This is one of the two levers of a hand-squeezed battery clamp, 200,000 a year; it carries a jaw at one end and a handle at the other. Measured from the pivot, with x toward the nose and the closing plane at z = 0, its ears straddle a partner lever 25.7 mm wide and sit on a rivet that is 6 mm thick in one ear and 5 mm in the other. The jaw holds a contact 22.9 mm wide, riveted (6 mm) at x = 61.4, z = 12.6 on a seat falling 5° toward the nose; the contact must close before the lever does. Both levers are to be shaped alike for a cable of up to 12.7 mm over its jacket, though only the partner carries it: it must pass a 27.8 mm coil round the pivot, be held at the handle's end against pulling, and share the handle with a spring toe that presses outward with 65 N, 90 mm back. A soft sleeve covers the handle from 41 mm back. It gets dropped and stored damp.

The spring toe bends the handle at the sleeve's mouth with up to 65 N × 49 mm = 3.2 N m. A flat 1.1 mm strip would fold, so the lever is a channel, 14 mm deep there, at about 30 MPa.

It is drawn from DC01 strip, trimmed, pierced and plated with 8 µm of zinc. The inside radius along the back is 2.5 mm, over twice the sheet.

The ears are 28.5 mm over all, which leaves 0.3 mm a side round the partner. The jaw narrows to 25.7 mm, so its walls keep the contact from turning. Its edges stop 0.3 mm short of the closing plane.

A bead raised 1.6 mm along the back gives the cable its way past the coil in the partner, which is shaped alike. A 6.5 mm hole in the bead takes an M6 screw, for a cable that ends in a lug. At the handle's end, slots free two tabs 11 mm long that fold round the cable's jacket.

The model, in FreeCAD:

```python
"""Outer lever."""

import FreeCAD as App
import Part
from FreeCAD import Vector
from math import cos, hypot, radians, sin, tan

SHEET = 1.1
EDGE_R = 3.6  # between back and walls
NOSE_X, NOSE_R = 83, 7
JAW_ANGLE, NECK_ANGLE, HANDLE_ANGLE = 5, 30, 16  # slopes of the back
HOLLOW, HOLLOW_R = Vector(15, 17.8, 0), 185  # where jaw and neck run into each other
SHOULDER_R = 40
JAW_RIVET_X = 61.5
BEAD_HEIGHT, BEAD_R, BEAD_BLEND = 1.6, 16, 4  # raised; the cable passes the coil in its hollow
BEAD_FROM, BEAD_TO = 9, 28.5  # slopes of the back at the bead's ends
BACK_HOLE_D = 6.5  # in the rear end of the bead; clears an M6 screw, for a cable that ends in a lug
NOTCH_WIDTH, NOTCH_DEPTH = 17, 2
LIP = 0.3
WALL_EDGE = [(-20.5, 27, 45), (-3, -13.5, 9.3), (29.5, 8.7, 35), (50.5, LIP, 2), (62, 5, 30), (73, 5.3, 0.8), (74.5, 3, 3), (80, LIP, 2)]
HANDLE_BACK = 35
HANDLE_END = 112
HANDLE_END_HEIGHT = 14
HANDLE_END_R = 2
CLASP_LENGTH, CLASP_SLOT, CLASP_ROOT = 11, 3, 5  # the walls end in tabs, to fold round the cable's jacket and take its pull
GRIP_FROM = 41
OUTER_WIDTH, EAR_FRONT, EAR_REAR, JAW_FROM, PLAN_R = 28.5, 25, 16, 48, 100
EAR_PLAY = 0.3  # a side
INNER_WIDTH = OUTER_WIDTH - 2 * (SHEET + EAR_PLAY)
HANDLE_WIDTH, HANDLE_END_WIDTH = 23, 15.4  # at the grip's mouth and at the end
TAPER = (HANDLE_WIDTH - HANDLE_END_WIDTH) / 2 / (HANDLE_END - GRIP_FROM)
OUTER_PLAN = ((JAW_FROM, INNER_WIDTH / 2, PLAN_R), (EAR_FRONT, OUTER_WIDTH / 2, PLAN_R), (-EAR_REAR, OUTER_WIDTH / 2, PLAN_R))
RIVET_D, RIVET_PLAY = 6, 0.2
PIVOT_TIP = (5, 3.6, 7)
PIVOT_TIP_HOLE, RIVET_HOLE = PIVOT_TIP[0] + RIVET_PLAY, RIVET_D + RIVET_PLAY


def polar(length, angle):
    return Vector(length * cos(radians(angle)), length * sin(radians(angle)), 0)


def on_handle(along, above):
    return polar(-along, -HANDLE_ANGLE) + polar(above, 90 - HANDLE_ANGLE)


def half_width(along):
    """Of a handle, under its grip."""
    return HANDLE_WIDTH / 2 - (along - GRIP_FROM) * TAPER


def on_jaw(x):
    return Vector(x, HOLLOW.y - (x - HOLLOW.x) * tan(radians(JAW_ANGLE)), 0)


def on_hollow(slope, depth=0):
    """The point under the hollow of the back, where that has the given slope."""
    return HOLLOW_CENTRE - polar(HOLLOW_R + depth, 90 - slope)


def spot(point):
    """A point of the side view, in space."""
    return Vector(point.x, 0, point.y)


def xy(point, *radius):
    return (point.x, point.y, *radius)


HOLLOW_CENTRE = HOLLOW + polar(HOLLOW_R / cos(radians(NECK_ANGLE - JAW_ANGLE) / 2), 90 - (NECK_ANGLE + JAW_ANGLE) / 2)
SHOULDER = HOLLOW + polar((HANDLE_BACK - HOLLOW.dot(on_handle(0, 1))) / sin(radians(NECK_ANGLE - HANDLE_ANGLE)), 180 - NECK_ANGLE)
SIDE = (Vector(1, 0, 0), 90)  # axis and angle that turn the XY plane into the view
HANDLE = (Vector(0, 1, 0), HANDLE_ANGLE)
JAW_SEAT = (spot(on_jaw(JAW_RIVET_X)), spot(polar(1, 90 - JAW_ANGLE)))  # point and normal
BACK_HOLE = (spot(on_hollow(BEAD_TO)), spot(polar(1, 90 - BEAD_TO)))
NOTCH = [(-NOTCH_WIDTH / 2, -LIP), (NOTCH_WIDTH / 2, -LIP), (NOTCH_WIDTH / 2 - 1, NOTCH_DEPTH, 1), (1 - NOTCH_WIDTH / 2, NOTCH_DEPTH, 1)]


def both_sides(half):
    """Corners (x, y, ...) and their mirror images about the x axis."""
    return [*half, *((x, -y, *radius) for x, y, *radius in reversed(half))]


def rounded(corners):
    """A polygonal face from corners (x, y) or (x, y, radius)."""
    points = [Vector(corner[0], corner[1], 0) for corner in corners]
    bends = []
    for i, corner in enumerate(corners):
        point = points[i]
        if len(corner) < 3:
            bends.append([point])
            continue
        radius = corner[2]
        before = (points[i - 1] - point).normalize()
        after = (points[(i + 1) % len(points)] - point).normalize()
        half_angle = before.getAngle(after) / 2
        inward = (before + after).normalize()
        reach = radius / tan(half_angle)
        bends.append([point + before * reach, point + inward * (radius / sin(half_angle) - radius), point + after * reach])
    edges = []
    for i, bend in enumerate(bends):
        edges.append(Part.LineSegment(bends[i - 1][-1], bend[0]).toShape())
        if len(bend) == 3:
            edges.append(Part.Arc(*bend).toShape())
    return Part.Face(Part.Wire(edges))


def prism(view, outline, reach):
    """An outline in a view, extruded to both sides of its plane."""
    return outline.translated(Vector(0, 0, -reach)).extrude(Vector(0, 0, 2 * reach)).rotated(Vector(0, 0, 0), *view)


def runs_across(edge):
    """Whether an edge is a straight line along Y."""
    return isinstance(edge.Curve, Part.Line) and abs(edge.tangentAt(edge.FirstParameter).y) > 0.9999


def bead(radius):
    """The round-ended ridge that stiffens the back."""
    ends = [
        App.Placement(
            spot(on_hollow(slope, BEAD_R - BEAD_HEIGHT)),
            App.Rotation(Vector(0, 1, 0), slope + way * 90) * App.Rotation(Vector(0, 0, 1), 90),
        )
        for slope, way in ((BEAD_FROM, 1), (BEAD_TO, -1))
    ]
    section = Part.Face(Part.Wire([Part.makeCircle(radius)]))
    section.Placement = ends[0]
    ridge = section.revolve(spot(HOLLOW_CENTRE), Vector(0, 1, 0), BEAD_TO - BEAD_FROM)
    for end in ends:
        dome = Part.makeSphere(radius, Vector(0, 0, 0), Vector(0, 0, 1), 0, 90, 360)
        dome.Placement = end
        ridge = ridge.fuse(dome)
    width = INNER_WIDTH - 2 * EDGE_R
    return ridge.common(Part.makeBox(2 * HANDLE_END, width, 2 * HANDLE_END, Vector(-HANDLE_END, -width / 2, -HANDLE_END)))


def lever_form(plan, inset=0):
    """The solid that a lever's outside, or inset by the sheet its inside, wraps; it runs on past the trimmed edges."""
    rear, low = HANDLE_END + 10, -16
    chin = (low - NOSE_X * sin(radians(HANDLE_ANGLE))) / cos(radians(HANDLE_ANGLE))
    side = [(NOSE_X, chin), xy(on_jaw(NOSE_X), NOSE_R), xy(HOLLOW, HOLLOW_R), xy(SHOULDER, SHOULDER_R), xy(on_handle(rear, HANDLE_BACK)), xy(on_handle(rear, low))]
    half = [(NOSE_X + 10, INNER_WIDTH / 2), *plan, (-GRIP_FROM, HANDLE_WIDTH / 2, PLAN_R), (-rear - 10, half_width(rear + 10))]
    half = [(x, y - inset, *radius) for x, y, *radius in half]
    outline = rounded(side)
    if inset:
        outline = outline.makeOffset2D(-inset, 2).Faces[0]
    form = prism(SIDE, outline, OUTER_WIDTH).common(prism(HANDLE, rounded(both_sides(half)), NOSE_X)).Solids[0]

    def on_back(face):
        u_min, u_max, v_min, v_max = face.ParameterRange
        return face.normalAt((u_min + u_max) / 2, (v_min + v_max) / 2).dot(spot(on_handle(0, 1))) > 0.1

    back = [face for face in form.Faces if on_back(face)]
    form = form.makeFillet(EDGE_R - inset, [edge for face in back for edge in face.Edges if not runs_across(edge)])

    def at_bead_foot(edge):
        """Whether an edge runs where the bead meets the back, not over the bead."""
        middle = edge.discretize(3)[1]
        depth = hypot(middle.x - HOLLOW_CENTRE.x, middle.z - HOLLOW_CENTRE.y) - HOLLOW_R - inset
        return abs(middle.y) < BEAD_R / 2 and middle.x > on_hollow(BEAD_TO).x - BEAD_R / 2 and depth > -BEAD_HEIGHT / 2

    form = form.fuse(bead(BEAD_R - inset)).Solids[0]
    return form.makeFillet(BEAD_BLEND + inset, [edge for edge in form.Edges if not runs_across(edge) and at_bead_foot(edge)])


def trim():
    """What the trimming die leaves standing, seen from the side."""
    handle_end = [xy(on_handle(HANDLE_END, HANDLE_BACK + 5)), xy(on_handle(HANDLE_END, HANDLE_BACK - HANDLE_END_HEIGHT), HANDLE_END_R)]
    kept = prism(SIDE, rounded([*handle_end, *WALL_EDGE, (NOSE_X + 5, LIP), (NOSE_X + 5, HANDLE_BACK)]), OUTER_WIDTH)
    rear = HANDLE_END - CLASP_LENGTH
    front = rear - CLASP_SLOT
    top = HANDLE_BACK - CLASP_ROOT
    bottom = top - 2 * (HANDLE_END_HEIGHT - CLASP_ROOT)
    rear_low, rear_high = on_handle(rear, bottom), on_handle(rear, top - CLASP_SLOT / 2)
    front_low, front_high = on_handle(front, bottom), on_handle(front, top - CLASP_SLOT / 2)
    slot = Part.Wire([
        Part.LineSegment(rear_low, rear_high).toShape(),
        Part.Arc(rear_high, on_handle((rear + front) / 2, top), front_high).toShape(),
        Part.LineSegment(front_high, front_low).toShape(),
        Part.LineSegment(front_low, rear_low).toShape(),
    ])
    return kept.cut(prism(SIDE, Part.Face(slot), OUTER_WIDTH))


plan = OUTER_PLAN
near_hole = PIVOT_TIP_HOLE

part = lever_form(plan).cut(lever_form(plan, SHEET)).common(trim())
notch = rounded(NOTCH).rotated(Vector(0, 0, 0), Vector(1, 1, 1), 120).translated(Vector(NOSE_X, 0, 0))
part = part.cut(notch.extrude(spot(polar(-EDGE_R, -HANDLE_ANGLE))))
for hole, way in ((near_hole, 1), (RIVET_HOLE, -1)):
    part = part.cut(Part.makeCylinder(hole / 2, OUTER_WIDTH, Vector(0, 0, 0), Vector(0, -way, 0)))
for (seat, normal), hole in ((JAW_SEAT, RIVET_HOLE), (BACK_HOLE, BACK_HOLE_D)):
    part = part.cut(Part.makeCylinder(hole / 2, 8 * SHEET, seat - normal * (4 * SHEET), normal))

result = part
Part.show(result)
```
